Four ball screws lift a 300 kg rack, and this fixed part is what they hang from. From the lift's axis, the screws stand at (±80, ±80), each in two bearings of 12 x 28 x 8; four 25 mm posts slide at radius 132, at 17 degrees and each quarter turn on, in bushes of 32 outside. The frame supports the part at (78, 124) and its quarter turns, with M8, and locates it by 8 mm dowels at (140, -52) and (-140, 52). A gearmotor 60 mm square passes through at (0, -68), shifts 3 mm either way along y, and hangs from M6 at x = ±43, y = -55 and -86; its tensioning block takes M6 at (±12, -21). Belt idlers at (±44, -25) and pillars at (±105, ±105) take M8. The lift weighs down with 3.4 kN, up to 1.85 on one screw, inside a moving skirt of 328 bore. Yearly number: 150.

Screws and posts jam unless they stand parallel, so all their seats belong in one piece and are bored in one set-up. A disc of 6061 is laser-cut from 20 mm plate, then bored and anodised. Its diameter of 318 leaves the skirt 5 mm all round.

The bearings set the thickness. Two of 8 mm with 0.2 mm of play need a seat 16.2 deep, and the remaining 3.8 mm, bored 22, is the shelf that carries them. At 1.85 kN its shear is 1850 / (π x 28 x 3.8) = 5.5 MPa. Three M4 holes round each seat take a retainer.

The bushes' bores run through the full 20 mm. The gearmotor's window is 66 x 70, so 2 mm still remains at the end of its shift. A second window, 80 mm square, saves 0.34 kg between the rear screws. The supports have 9 mm clearance holes, because the dowels do the locating.

The part in build123d (millimetres):

```python
"""Head plate."""

from functools import cache
from math import cos, radians, sin
from build123d import *

TOP_Z = 196
LEAD_IN = 0.5
FRAME = 60
GUIDE_R = 132
GUIDE_ANGLE = 17
GUIDES = [(GUIDE_R * cos(radians(GUIDE_ANGLE + a)), GUIDE_R * sin(radians(GUIDE_ANGLE + a))) for a in range(0, 360, 90)]
HEAD_PLATE_D, HEAD_PLATE_T = 318, 20
LIFT_Z = TOP_Z + HEAD_PLATE_T
LIFT_PAD_AT = (78, 124)
LIFT_DOWEL_AT = (140, -52)
LIFT_DOWEL_D = 8
GUIDE_BUSH_D = 32
SCREW_AT = 80
SCREWS = [(SCREW_AT * a, SCREW_AT * b) for a, b in ((1, 1), (-1, 1), (-1, -1), (1, -1))]
SCREW_BEARING, RETAINER_PCD = (12, 28, 8), 37  # 7001
END_PLAY = 0.2
SEAT_Z = LIFT_Z - 2 * SCREW_BEARING[2] - END_PLAY
PILLAR_AT = 105
LIFT_MOTOR_Y = -68
IDLER_X = 44
IDLER_Y = -25
MOTOR_BOLTS = [(x, y) for x in (-43, 43) for y in (13, -18)]
JACK_Y = -21
JACK_PITCH = 24
CLEAR = {3: 3.4, 4: 4.5, 5: 5.5, 6: 6.6, 8: 9}
CUT = Mode.SUBTRACT
UP, DOWN = (Align.CENTER, Align.CENTER, Align.MIN), (Align.CENTER, Align.CENTER, Align.MAX)
SIDES = (1, -1)


def quartered(*corners):
    """These corners, and the same turned by each quarter turn."""
    return [(a * x - b * y, b * x + a * y, *radius) for a, b in ((1, 0), (0, 1), (-1, 0), (0, -1)) for x, y, *radius in corners]


def ring_of(count, pcd, z=0, start=0):
    return [Rot(0, 0, start + 360 * k / count) * Pos(pcd / 2, 0, z) for k in range(count)]


def barrel(d, z0, z1, mode=Mode.ADD):
    with Locations((0, 0, min(z0, z1))):
        Cylinder(d / 2, abs(z1 - z0), align=UP, mode=mode)


def holes(places, d, depth, mode=CUT):
    """Holes that go down each place's z axis; with Mode.ADD, bosses."""
    with Locations(*places):
        Cylinder(d / 2, depth, align=DOWN, mode=mode)


def seats(places, d, depth):
    """Bores for bearings, bushes and pilots, with a lead-in."""
    holes(places, d, depth)
    with Locations(*places):
        Cone(d / 2, d / 2 + LEAD_IN, LEAD_IN, align=DOWN, mode=CUT)


def rounded(width, height, radius, plane=Plane.XY, at=(0, 0)):
    with BuildSketch(plane) as sketch:
        with Locations(at):
            SlotOverall(width, height) if 2 * radius == height else RectangleRounded(width, height, radius)
    return sketch.sketch


LIFT_PADS, LIFT_DOWELS = quartered(LIFT_PAD_AT), quartered(LIFT_DOWEL_AT)[::2]
MOTOR_WINDOW = (FRAME + 6, FRAME + 10, 8)
IDLERS = [(s * IDLER_X, IDLER_Y) for s in (-1, 1)]
JACK_BOLTS = [(s * JACK_PITCH / 2, JACK_Y) for s in SIDES]
PILLARS = quartered((PILLAR_AT, PILLAR_AT))


def retainer_ring(z):
    return ring_of(3, RETAINER_PCD, z, 90)


@cache
def make_head_plate():
    """The fixed part of the lift, inside the skirt: the screws hang in it and the posts slide through it."""
    t = HEAD_PLATE_T
    with BuildPart() as plate:
        barrel(HEAD_PLATE_D, 0, t)
        extrude(rounded(*MOTOR_WINDOW, at=(0, LIFT_MOTOR_Y)), t, mode=CUT)
        extrude(rounded(SCREW_AT, SCREW_AT, 12, at=(0, 52)), t, mode=CUT)
        seats([Pos(x, y, t) for x, y in GUIDES], GUIDE_BUSH_D, t)
        seats([Pos(x, y, t) for x, y in SCREWS], SCREW_BEARING[1], LIFT_Z - SEAT_Z)
        holes([Pos(x, y, t) for x, y in SCREWS], SCREW_BEARING[1] - 6, t)
        holes([Pos(x, y) * at for x, y in SCREWS for at in retainer_ring(t)], 4, 10)
        holes([Pos(x, LIFT_MOTOR_Y + y, t) for x, y in MOTOR_BOLTS] + [Pos(x, y, t) for x, y in JACK_BOLTS], 6, t)
        holes([Pos(x, y, t) for x, y in IDLERS + PILLARS], 8, t)
        holes([Pos(x, y, t) for x, y in LIFT_PADS], CLEAR[8], t)
        holes([Pos(x, y, t) for x, y in LIFT_DOWELS], LIFT_DOWEL_D, t)
    return plate.part


result = make_head_plate()
```
